An emergency stop button has to be within reach of a standing person at two places on a gantry robot, and this part holds it up. The button's middle is 720 mm above the part's foot, on a backing plate 80 mm wide that covers the heights from 485 to 785 mm. At one place the foot stands on a steel walkway floor 4.76 mm thick. At the other, the end of a horizontal arm, 50 mm square, meets its side 70 mm above the foot. A hurried blow on the button may reach 500 N. Two go into each robot, 24 a year.

A flat side is what both neighbours want: the backing plate lies on one, and the arm's end meets another. That speaks for square tube rather than round. I take 50 by 50 mm with a 3 mm wall, in S355, which matches the arm's width.

The length is 800 mm, so the tube ends 15 mm above the backing plate and supports it over its whole height.

A blow of 500 N at 720 mm gives 360 N m at the foot. With its rounded corners the tube's section modulus is 7.8 cm³, so it sees 46 MPa and gives about 1.5 mm. The thin walkway floor adds some give of its own.

Two square saw cuts finish the piece. It needs no holes, since it is welded at its foot or side, and it is painted with the structure that it stands on.

The model, in CadQuery:

```python
"""Button post."""

import cadquery as cq

LENGTH, W, H, WALL = 800, 50, 50, 3  # hollow section


def rounded_bar(w, h, radius):
    return cq.Workplane("YZ").rect(w, h).extrude(LENGTH).edges("|X").fillet(radius)


def make_button_post():
    """Raises a stop button to hand height; modelled lying down, with its foot at x = 0 and its top toward +x."""
    outside = rounded_bar(W, H, 2 * WALL)
    inside = rounded_bar(W - 2 * WALL, H - 2 * WALL, WALL)
    return outside.cut(inside)


result = make_button_post()
```
